- Front of a planetary gearbox: carries the output shaft and passes 496 N m of peak reaction torque to the machine.
- Datum: the mounting face and the shaft's axis.
- Machine side: spigot 99.9 x 3; M8 screws at (±61, ±61) reach 18 mm in; two 8 mm dowels stand 10 proud at (53, 22) and (-53, -22).
- Shaft: 45 mm, 300 rpm, on two 45 x 75 x 16 ball bearings. Their inner rings begin at 18 and end at 80 from the datum. A 110 mm disc on the shaft starts at 82.
- A 45 x 75 x 8 seal keeps flowing grease in.
- Gear ring: outside 180, bore 142, its face 45 from the datum. Eight M8 screws on a 160 circle reach 16 mm in; one 8 mm dowel lies on the same circle, at the bottom.
- For 30 gearboxes a year.

The bearings should stand as far apart as the shaft allows, and run true with the gear ring. So the flange is a 190 mm square plate, 45 thick, with a 110 mm boss that reaches to 80, 2 mm short of the turning disc. The bearings' middles are then 46 mm apart.

Seal and bearings all have a 75 mm outside, so one straight bore takes all three. It is cut in the same setting as the 141.9 x 6 spigot for the ring. Two circlip grooves, 78 in diameter, locate the outer rings without shoulders.

It is milled from 6061 block. The ring's eight screws hold 8 x 15 kN x 0.15 x 80 mm = 1,440 N m by friction. The four corner screws hold 4 x 15 kN x 0.15 x 86 mm = 774 N m. Both exceed 496. The dowel holes on the machine side are 8.1, because the 100 mm pilot bore does the centring.

CAD program (build123d, mm):

```python
"""Output flange."""

import math
from build123d import *

PITCH = {3: 0.5, 4: 0.7, 5: 0.8, 6: 1, 8: 1.25, 10: 1.5, 12: 1.75, 16: 2, 20: 2.5}
TAP_DRILL = {3: 2.5, 4: 3.3, 5: 4.2, 6: 5, 8: 6.8, 10: 8.5, 12: 10.2, 20: 17.5}
RUN_OUT = 3  # pitches of drilled hole under a blind thread
POINT = 140  # drill point
LEAD_IN = 0.5
SLIP = 0.1  # off a spigot, H8/f7
SNUG = 0.005
DOWEL_D, DOWEL_L, DOWEL_ROOM = 8, 20, 2
DOWEL_SLIP_D = 8.1
PULLEY_BEARING = (40, 80, 18)  # NJ208
OUTPUT_BEARING = (45, 75, 16)  # 6009
INPUT_BEARING = (35, 72, 17)  # 6207
TAIL_BEARING = (25, 52, 15)  # 6205
PULLEY_SEAT_D, OUTPUT_SEAT_D, INPUT_SEAT_D, TAIL_SEAT_D = (size[1] - SNUG for size in (PULLEY_BEARING, OUTPUT_BEARING, INPUT_BEARING, TAIL_BEARING))
OUTPUT_CLIP = (78, 2.65, 2.5, 6.6, 7.8)
HOUSING_W = 80
TORQUE_DOWELS = [(53, 22), (-53, -22)]  # the machine's two dowels, in the mounting face
ADAPTER_L = 78
SPACER_L = 42
FLANGE_L = 45
ADAPTER_X = HOUSING_W / 2
SPACER_X = ADAPTER_X + ADAPTER_L
FLANGE_X = SPACER_X + SPACER_L
PILOT_D = 100
PILOT_DEPTH = 3.5
CORNER_SCREWS, CORNER_THREAD = [(x, y) for x in (-61, 61) for y in (-61, 61)], 20
FLANGE_W = 190
FLANGE_R = 2
GEARBOX_BORE = 142
FLANGE_SPIGOT, BOSS_D, BOSS_END = 6, 110, 80
OUTPUT_BEARING_X = (FLANGE_X + 18, FLANGE_X + BOSS_END - OUTPUT_BEARING[2])
OUTPUT_GROOVES = (OUTPUT_BEARING_X[0] + OUTPUT_BEARING[2] - FLANGE_X, OUTPUT_BEARING_X[1] - OUTPUT_CLIP[1] - FLANGE_X)
TIE_CIRCLE = 160
TIE_THREAD = 18
DOWEL_AT = (0, -TIE_CIRCLE / 2)


def ring_of(diameter, count, start=0):
    return [(diameter / 2 * math.cos(a), diameter / 2 * math.sin(a)) for a in (math.radians(start + 360 * k / count) for k in range(count))]


TIE_SCREWS = ring_of(TIE_CIRCLE, 8, 22.5)
UP, DOWN = (Align.CENTER, Align.CENTER, Align.MIN), (Align.CENTER, Align.CENTER, Align.MAX)


def chamfered(corners):
    """The (diameter, z) points of a round outline, with its chamfers."""
    points = []
    for k, (d, z, *size) in enumerate(corners):
        for other in (corners[k - 1], corners[(k + 1) % len(corners)]) if size else ():
            share = size[0] / math.hypot((other[0] - d) / 2, other[1] - z)
            points.append((d + (other[0] - d) * share, z + (other[1] - z) * share))
        points += [] if size else [(d, z)]
    return points


def half_section(corners):
    with BuildSketch(Plane.XZ) as section:
        Polygon(*[(d / 2, z) for d, z in chamfered(corners)], align=None)
    return section.sketch


def bore(*corners):
    """Cuts a stepped bore, whose outline begins and ends in the faces that it opens."""
    revolve(half_section([(0, corners[0][1]), *corners, (0, corners[-1][1])]), Axis.Z, mode=Mode.SUBTRACT)


def mouth(d, z, way):
    """The corners of a lead-in at z, for a bore that runs on toward way."""
    return [(d + 2 * LEAD_IN, z), (d, z + way * LEAD_IN)][::way]


def spigot(d, z, length):
    revolve(half_section([(0, z), (d, z), (d, z + length, LEAD_IN), (0, z + length)]), Axis.Z)


def ring_groove(inner, outer, z, width):
    revolve(half_section([(inner, z), (outer, z), (outer, z + width), (inner, z + width)]), Axis.Z, mode=Mode.SUBTRACT)


def facing(normal, points):
    """Places whose z points along the normal."""
    return [Location(Plane(p, z_dir=normal)) for p in points]


def on_top(points, z):
    return facing((0, 0, 1), [(x, y, z) for x, y in points])


def beneath(points, z):
    return facing((0, 0, -1), [(x, y, z) for x, y in points])


def holes(places, d, depth):
    with Locations(*places):
        Cylinder(d / 2, depth, align=DOWN, mode=Mode.SUBTRACT)


def drilled(places, d, depth):
    """Blind holes that end in the drill's point."""
    holes(places, d, depth)
    with Locations(*[p * Location((0, 0, -depth), (180, 0, 0)) for p in places]):
        Cone(d / 2, 0, d / 2 / math.tan(math.radians(POINT / 2)), align=UP, mode=Mode.SUBTRACT)


def tapped(places, size, depth):
    drilled(places, TAP_DRILL[size], depth + RUN_OUT * PITCH[size])
    holes(places, size, depth)


with BuildPart() as flange:
    with BuildSketch():
        RectangleRounded(FLANGE_W, FLANGE_W, FLANGE_R)
    extrude(amount=FLANGE_L)
    spigot(GEARBOX_BORE - SLIP, FLANGE_L, FLANGE_SPIGOT)
    spigot(BOSS_D, FLANGE_L, BOSS_END - FLANGE_L)
    bore(*mouth(PILOT_D, 0, 1), (PILOT_D, PILOT_DEPTH), *mouth(OUTPUT_SEAT_D, PILOT_DEPTH, 1), *mouth(OUTPUT_SEAT_D, BOSS_END, -1))
    for z in OUTPUT_GROOVES:
        ring_groove(0, OUTPUT_CLIP[0], z, OUTPUT_CLIP[1])
    tapped(beneath(CORNER_SCREWS, 0), 8, CORNER_THREAD)
    tapped(on_top(TIE_SCREWS, FLANGE_L), 8, TIE_THREAD)
    drilled(beneath(TORQUE_DOWELS, 0), DOWEL_SLIP_D, DOWEL_L / 2 + DOWEL_ROOM)
    drilled(on_top([DOWEL_AT], FLANGE_L), DOWEL_D, DOWEL_L / 2)

result = flange.part
```
